A placement head must know when its right-hand nozzle slide is up. Design the flag that rides on the slide and blocks a fixed light barrier. Take the head's centre line, the slide's front face and the beam's height, with the slide raised, as datums.

The slide's face has two M3 threads, 15.5 and 23 from the centre line and 4.5 below the beam. The slide ends 29 out. The barrier's slot is 5 wide, centred 37.7 out; it opens forward, with its mouth 2 behind the slide's face, and is 9 deep. The beam must be blocked with the slide raised and open again once it is 4 mm down.

A roller works above the slide's top edge, 2 above the beam, and reaches 30.5 out. The flag makes fast short strokes and carries no other load. We need 600 a year.

The switching point fixes one edge: the vane's top stands 4 mm above the beam, so the beam opens when the slide is 4 mm down.

The flag is an L of 0.6 mm 304 sheet, laser-cut with one bend of 0.6 inside radius. It is thin enough to leave 2.2 free on each side of the slot, and needs no coating.

The leg lies on the slide's face from 11 to 38 out, with two 3.4 holes for the M3 screws. It is 11.5 high and stops 1 below the slide's top edge, out of the roller's way. Only the vane, well outside the roller's reach, rises 3 higher. That taller part begins 1.8 behind the flag's front, so it is clear of the bend.

The vane reaches back 9.5 from the front. It enters the slot by 6.9 and leaves 2.1 to the floor.

The model, in build123d:

```python
"""Right flag. x points out from the centre line, y up, z forward from the slide's front face; the beam is at y = 95.5."""

from build123d import *

LEFT, RIGHT = SIDES = (-1, 1)
CLEAR = {2: 2.4, 2.5: 2.9, 3: 3.4}  # clearance holes
EAR_W = 62
SENSOR_W = 13.4
HOME_Y = EAR_W / 2 + SENSOR_W / 2
FLAG_T, FLAG_R, FLAG_IN, FLAG_Z, FLAG_H = 0.6, 0.6, 11, 85, 11.5
VANE_L, VANE_H, VANE_RELIEF = 9.5, 14.5, 1.8
FLAG_SCREW_Y, FLAG_SCREW_Z = (15.5, 23), 91
FLAG_OUT = HOME_Y + FLAG_T / 2
side = RIGHT

with BuildPart() as sheet:
    with BuildSketch(Plane.XZ.offset(-FLAG_Z)) as section:
        Polygon((FLAG_IN, 0), (FLAG_OUT - FLAG_T, 0), (FLAG_OUT - FLAG_T, FLAG_T - VANE_L), (FLAG_OUT, FLAG_T - VANE_L),
                (FLAG_OUT, FLAG_T), (FLAG_IN, FLAG_T), align=None)
        fillet(section.vertices().sort_by_distance((FLAG_OUT - FLAG_T, 0, 0))[0], FLAG_R)
        fillet(section.vertices().sort_by_distance((FLAG_OUT, FLAG_T, 0))[0], FLAG_R + FLAG_T)
    extrude(amount=-FLAG_H)
    with Locations((HOME_Y, FLAG_Z, FLAG_T - VANE_RELIEF)):
        Box(FLAG_T, VANE_H, VANE_L - VANE_RELIEF, align=(Align.CENTER, Align.MIN, Align.MAX))
    with Locations(*[(y, FLAG_SCREW_Z, FLAG_T) for y in FLAG_SCREW_Y]):
        Hole(CLEAR[3] / 2)
    if side == LEFT:
        mirror(about=Plane.YZ, mode=Mode.REPLACE)

result = sheet.part
```
